- Base of a motor-driven slide; carries its rails and screw drive. Bolted to a machine; 200 a year, at most 30 kg.
- Datum: mid-length, centreline, underside. x runs toward the motor.
- Two rails, 23 wide and 650 long, at y ±101, undersides at z 37. Each has eleven M6 screws at 60 pitch. The rail at y −101 needs a straight side reference. Carriages run on the rails, out to y ±125 and down to z 42.5.
- Drive pieces stand at z 17, on M6 screws and pressed 6 mm dowels:
  - motor bracket: screws x 255, 285, 315, y ±36; dowels x 300, y ±36
  - end support, x −307: screws y ±28.5, dowels y ±15
  - two stops, x −289 and 228, each 16 long with a 14 mm buffer toward the nut block: screws y ±19; central peg 10.9 diameter, 5 long
- The motor flange hangs below z 17 from x 331 outward.
- A nut block travels between the stops, within y ±46, down to z 19.
- Machine screws: four M10 at x ±235, y ±75.
- Loads: 150 kg moving mass, 2,000 N thrust, 10 kN blow on a stop.
- Oil and chips.

The rails need a stiff seat that stays straight, so I choose grey iron, sand cast and stress relieved before machining. A solid slab of 650 × 250 × 41 would weigh 48 kg. A channel 178 wide with a 16 mm floor weighs about 26 kg and lets the nut block through.

The side walls are 35 wide at the rail seats and 36 at the floor, and each rail bears on at least 20 of its 23 mm. The master rail lies against a ground shoulder 4 mm high. The other shoulder stands 0.5 mm clear, so that the second rail can be set parallel. A groove 2.6 wide and 1 deep at each shoulder's foot lets the grinding wheel run out.

Pads 106 wide rise 1 mm above the floor, so only they need an accurate face for the drive. They reach 22 mm past the middle of each stop. Too low for a fillet, they have sides sloped at 45°, and they stand back 1 mm from the bed's ends. The peg holes are 11 mm wide and 5.5 deep, so a peg never bottoms. The M10 heads sink flush into the floor, with 6 mm of iron under them.

Without draft the pattern would tear the sand as it is drawn, and square inner corners could crack as the iron cools. So the cast walls have 1.5° of draft, thickening toward the underside. It takes 1 mm off each side and end at the top, and the rails' ends overhang by as much. A 3 mm fillet runs along each side of the floor and clears the M10 counterbores by 1.5 mm.

Machined edges are broken by 0.5 mm, for the hands that lift the bed. Those along the grooves, at the shoulders' ends and around the holes are only deburred, and the cast edges are blunted when the casting is fettled.

The model, in build123d:

```python
"""Lower bed."""

import math
from build123d import *

M4, M5, M6, M8, M10 = 4, 5, 6, 8, 10
PITCH = {M4: 0.7, M5: 0.8, M6: 1, M8: 1.25}
CLEARANCE = {M5: 5.5, M6: 6.6, M8: 9, M10: 11}
COUNTERBORE = {M5: 10, M6: 11, M8: 15, M10: 18}
PILOT_EXTRA = 3  # a blind hole is drilled so much deeper than its thread
DRILL_POINT = 118
DOWEL_DRILL = 5.8
DOWEL_PRESS = 5.985  # reamed P7 in the piece that keeps the pin: 0.012 to 0.032 tight on m6
DOWEL_PRESSED = 10
KNOCK_OUT = 5  # for a drift, under a pressed pin
MOUTH = 0.3  # lead-in of the dowel seats
RELIEF_W, RELIEF_DEEP = 2.6, 1  # the groove at a shoulder's foot, in which the grinding wheel runs out
RAIL_W = 23
RAIL_PITCH = 60
RAIL_THREAD = 14
GAUGE = 202  # between the rails
LOWER_L, UPPER_L = 650, 500  # this bed, and that of a second slide stacked on it, which has the same ends and the stroke X_STROKE
BED_W, BED_H = 250, 41
SEAT_Z, PAD_Z, FLOOR_Z = 37, 17, 16
CHANNEL_W, PAD_W = 178, 106  # the channel's at the rail seats, the pads' at their foot
PAD_BACK = 1  # from the bed's ends, which lean in, to the pads
DRAFT, CAST_R = 1.5, 3  # of the cast walls, in degrees, and the fillet along the floor
EDGE = 0.5  # machined edges are broken by so much
RAIL_FLOAT = 0.5  # the second rail stands clear of its shoulder
SHOULDERS = (-(GAUGE + RAIL_W) / 2, (GAUGE + RAIL_W) / 2 + RAIL_FLOAT)  # the master rail's, which is ground, and the second rail's
BASE_HOLES, BASE_SEAT_Z = (470, 150), 6  # for the buyer's four M10 screws
X_STROKE = 250
OVERTRAVEL = 5  # from each end of a stroke to its buffer: a limit switch stops the axis from full feed within 2.5
FOOT_AT, FOOT_HOLES = -40, (30, 72)
FOOT_DOWELS_AT = -25
NUT_AT = -16  # from the middle of the stage, the plate that rides on the carriages
BLOCK_L = 46
LIP_L = 17
SUPPORT_AT = 18  # from the bed's far end
SUPPORT_HOLES = 57
SUPPORT_DOWELS = [(0, -15), (0, 15)]  # both pressed in here; the end support has a hole for the first and a slot for the second
STOP_L = 16
STOP_HOLES = 38
PEG_D = 11
PEG_DEEP = 5.5
BUFFER_T = 14
RUN_OUT = (UPPER_L - X_STROKE) / 2 - OVERTRAVEL  # from a bed's end to the stage's middle when it meets the buffer
MOTOR_PAD = RUN_OUT - (NUT_AT + LIP_L)  # each pad ends under its buffer's face
FAR_PAD = RUN_OUT + (NUT_AT - BLOCK_L)
STOP_BACK = BUFFER_T + STOP_L / 2  # from there to the stop block's middle
LOW = (Align.CENTER, Align.CENTER, Align.MIN)
HIGH = (Align.CENTER, Align.CENTER, Align.MAX)


def grid(dx, dy, nx=2, ny=2, x=0):
    return [(x + dx * (i - (nx - 1) / 2), dy * (j - (ny - 1) / 2)) for j in range(ny) for i in range(nx)]


def shifted(points, dx):
    return [(x + dx, y) for x, y in points]


BRACKET_SCREWS = grid(*FOOT_HOLES, nx=3, x=FOOT_AT)
BRACKET_DOWELS = grid(0, FOOT_HOLES[1], nx=1, x=FOOT_DOWELS_AT)  # both pressed in here; the bracket has a hole for the first and a slot for the second
SUPPORT_SCREWS = grid(0, SUPPORT_HOLES, nx=1)
STOP_SCREWS = grid(0, STOP_HOLES, nx=1)


def rail_screws(length, rails=2):
    return grid(RAIL_PITCH, GAUGE, length // RAIL_PITCH + 1, rails)


def pad_pegs(length):
    return [(FAR_PAD - STOP_BACK - length / 2, 0), (length / 2 - MOTOR_PAD + STOP_BACK, 0)]


def pad_screws(length):
    stops = [at for x, y in pad_pegs(length) for at in shifted(STOP_SCREWS, x)]
    return shifted(SUPPORT_SCREWS, SUPPORT_AT - length / 2) + stops + shifted(BRACKET_SCREWS, length / 2)


def pad_dowels(length):
    return shifted(SUPPORT_DOWELS, SUPPORT_AT - length / 2) + shifted(BRACKET_DOWELS, length / 2)


def point_length(d):
    return d / 2 / math.tan(math.radians(DRILL_POINT / 2))


def blind_hole(d, deep, pilot, extra, mouth=0):
    """What a tapped or reamed blind hole takes away: its size to the depth, then the drilled hole with its point."""
    rim = [(d / 2 + mouth, 0), (d / 2, -mouth)] if mouth else [(d / 2, 0)]
    with BuildPart() as hole:
        with BuildSketch(Plane.XZ):
            Polygon((0, 0), *rim, (d / 2, -deep), (pilot / 2, -deep), (pilot / 2, -deep - extra), (0, -deep - extra - point_length(pilot)), align=None)
        revolve(axis=Axis.Z)
    return hole.part


def tapped_hole(d, deep, mouth=0):
    return blind_hole(d, deep, d - PITCH[d], PILOT_EXTRA, mouth)


def dowel_seat(plate):
    """The tight hole with a floor that stops the pin, and the drift's way on through the plate."""
    with BuildPart() as seat:
        add(blind_hole(DOWEL_PRESS, DOWEL_PRESSED, DOWEL_DRILL, 1, MOUTH))
        Cylinder(KNOCK_OUT / 2, plate, align=HIGH)
    return seat.part


def bed(length):
    """The channel that both beds share: rail seats with shoulders, and a pad at each end for the drive."""
    tapping, seat = tapped_hole(M6, RAIL_THREAD), dowel_seat(PAD_Z)
    lean = math.tan(math.radians(DRAFT))
    foot = CHANNEL_W / 2 - (SEAT_Z - FLOOR_Z) * lean  # half the channel's width at the floor
    rim = foot + BED_H * lean
    with BuildPart() as channel:
        with BuildSketch():
            Rectangle(length, BED_W)
        extrude(amount=BED_H, taper=DRAFT)
        with BuildSketch(Plane.YZ.offset(-length / 2)) as opening:
            Polygon((-foot, FLOOR_Z), (foot, FLOOR_Z), (rim, FLOOR_Z + BED_H), (-rim, FLOOR_Z + BED_H), align=None)
            fillet(opening.vertices(), CAST_R)  # the upper two lie above the bed
        extrude(amount=length, mode=Mode.SUBTRACT)
        with Locations((0, sum(SHOULDERS) / 2, SEAT_Z)):
            Box(length, SHOULDERS[1] - SHOULDERS[0], BED_H, align=LOW, mode=Mode.SUBTRACT)
        with Locations((0, SHOULDERS[0] + RELIEF_W / 2, SEAT_Z), (0, SHOULDERS[1] - RELIEF_W / 2, SEAT_Z)):
            Box(length, RELIEF_W, RELIEF_DEEP, align=HIGH, mode=Mode.SUBTRACT)
        levels = channel.edges().group_by(Axis.Z)
        seat_edges = [edge for edge in channel.edges() if abs(edge.center().Z - SEAT_Z) < 0.01 and abs(edge.center().Y) < GAUGE / 2]
        chamfer([*levels[0], *levels[-1], *seat_edges], EDGE)  # not along the grooves, where it would narrow the rails' seats
        with BuildSketch(Plane.XY.offset(FLOOR_Z)):
            with Locations(((FAR_PAD + PAD_BACK - length) / 2, 0)):
                Rectangle(FAR_PAD - PAD_BACK, PAD_W)
            with Locations(((length - MOTOR_PAD - PAD_BACK) / 2, 0)):
                Rectangle(MOTOR_PAD - PAD_BACK, PAD_W)
        extrude(amount=PAD_Z - FLOOR_Z, taper=45)
        with Locations((0, 0, SEAT_Z)), Locations(*rail_screws(length)):
            add(tapping, mode=Mode.SUBTRACT)
        with Locations((0, 0, PAD_Z)):
            with Locations(*pad_screws(length)):
                Hole(M6 / 2)
            with Locations(*pad_pegs(length)):
                Hole(PEG_D / 2, PEG_DEEP)
            with Locations(*pad_dowels(length)):
                add(seat, mode=Mode.SUBTRACT)
    return channel.part


with BuildPart() as lower:
    add(bed(LOWER_L))
    with Locations((0, 0, FLOOR_Z)), Locations(*grid(*BASE_HOLES)):
        CounterBoreHole(CLEARANCE[M10] / 2, COUNTERBORE[M10] / 2, FLOOR_Z - BASE_SEAT_Z)

result = lower.part
```
